An air cylinder opens and shuts each jaw of a bag gripper through a pair of these parts, one on each side of the cylinder.

Datum: the jaw shaft's axis and the middle of the cylinder.
- Jaw shaft: 25 mm, with an 8 mm cross hole 30.5 mm from the middle, for a spring pin 45 mm long. With the jaw shut, this hole slopes 20° down toward the outside.
- Cylinder: its body is 45 mm wide at the trunnion. The trunnion pins are 14 mm thick and end 38 mm from the middle.
- The cylinder's rod is pinned to the frame 200 mm inward of the shaft and 67 mm above it. From that pin to the trunnion measures 148 mm open and 248 mm shut.

The jaw must swing at least 43° and hold 145 N m when shut. The cylinder pushes with 1,870 N, shared by the pair. Expect dust and some 360 cycles an hour. We need 800 a year.

The lever's length settles both swing and grip. With 125 mm between centres, the 100 mm stroke turns the jaw from 43.6° to 91.5°, measured at the shaft from the line to the frame pin: a swing of 48°. When shut, the cylinder acts on an arm of 106 mm, which gives 1,870 × 0.106 = 199 N m per jaw.

It is cut from 15 mm S235 plate. That thickness fills the space from 23 mm, just clear of the cylinder's body, to the trunnion's end at 38 mm.

The hub is 48 mm across, so the 45 mm spring pin stays inside it. The pin's hole leaves 3.5 mm of steel on each side. At most 117 N m passes through a lever, or 4.7 kN at each side of the shaft. The spring pin reaches 10 mm into the hub there, and over 8 × 10 mm that is about 60 MPa, mild for steel.

The far end is 32 mm across, round a 16 mm hole; 8 mm of steel stays round it. Both pivot holes are reamed. The blank is tumbled to break its edges, then zinc-plated with both pivot holes plugged.

After plating, a PTFE-lined plain bush 14x16x15 is pressed into the far hole, flush with both faces. In a bare 14 mm hole the trunnion would turn dry on zinc and mild steel, slide some 10 mm a cycle or 3.7 m an hour, and in dust wear the hole oval. The bush bears half the cylinder's push, 935 N, on 14 × 15 mm: about 4.5 MPa, light for its kind.

The model, in CadQuery:

```python
"""Jaw lever. The jaw shaft's axis is z, and the trunnion's hole lies on +y; z = 0 is the face toward the cylinder, 23 mm from the cylinder's middle."""

import math
import cadquery as cq

SHAFT_D = 25
CROSS_PIN = 8
LEVER_THICK = 15
LEVER = 125
HUB = 24
TRUNNION_BUSH = 16  # outside of the plain bush 14x16x15, pressed in after plating
TRUNNION_END = 16

# The flanks are tangent to both round ends
normal = math.asin((HUB - TRUNNION_END) / LEVER)
nx, ny = math.cos(normal), math.sin(normal)

lever = (
    cq.Workplane("XY")
    .moveTo(HUB * nx, HUB * ny)
    .lineTo(TRUNNION_END * nx, LEVER + TRUNNION_END * ny)
    .threePointArc((0, LEVER + TRUNNION_END), (-TRUNNION_END * nx, LEVER + TRUNNION_END * ny))
    .lineTo(-HUB * nx, HUB * ny)
    .threePointArc((0, -HUB), (HUB * nx, HUB * ny))
    .close()
    .extrude(LEVER_THICK)
)

shaft_hole = cq.Workplane("XY").circle(SHAFT_D / 2).extrude(LEVER_THICK)
trunnion_hole = cq.Workplane("XY").center(0, LEVER).circle(TRUNNION_BUSH / 2).extrude(LEVER_THICK)
pin_hole = cq.Workplane("YZ").center(0, LEVER_THICK / 2).circle(CROSS_PIN / 2).extrude(2 * HUB, both=True)

result = lever.cut(shaft_hole).cut(trunnion_hole).cut(pin_hole)
```
